An oil tank on a lift truck must not wander sideways on its flat steel tray. I want a small upright stop for each side, 240 a year.

The tank is 310 mm wide and its edges are rounded to 30 mm. The tray is 326 mm wide, so 8 mm of it show on each side, and the tank should have 2 mm of play there. Lengthwise, from the tank's middle, the tray's upturned back is 222 mm one way. On one side a hose fitting with a 40 mm flange sits 47 mm the other way and 50 mm above the tray; keep off it. The full tank weighs 30 kg; let one stop hold its whole weight sideways.

Each stop is a flat plate standing on edge and welded to the tray. At 6 mm thick it fills what the 2 mm of play leaves of the 8 mm strip. Laser-cut S235 is enough, and one shape serves both sides.

The height follows from the tank's rounded edge. Below 30 mm a stop would meet only the curve, and the tank could ride up over it. At 50 mm, the top 20 mm bear on the flat side.

It is 160 mm long. The fitting's flange begins 27 mm from the middle, so 249 mm are free between it and the tray's back, and the stop can be placed clear of both.

With 300 N at its top edge it sees 300 × 50 / 960 = 16 MPa, so it needs no rib. The two upper corners are rounded to 10 mm, so that they do not cut into the plastic.

CAD program (FreeCAD, mm):

```python
"""Tank lip, drawn lying flat: x runs along the tank, y up from the tray, z through the plate.

x = 0 is the stop's own middle; it goes 60 from the tank's middle, toward the tray's back.
"""

import FreeCAD as App
import Part
from FreeCAD import Vector

CRADLE_T = 6
LIP_H = 50

plate = Part.makeBox(160, LIP_H, CRADLE_T, Vector(-80, 0, 0))
corners = [
    e for e in plate.Edges
    if abs(e.CenterOfMass.y - LIP_H) < 0.01 and abs(e.CenterOfMass.z - CRADLE_T / 2) < 0.01
]

result = plate.makeFillet(10, corners)
Part.show(result)
```
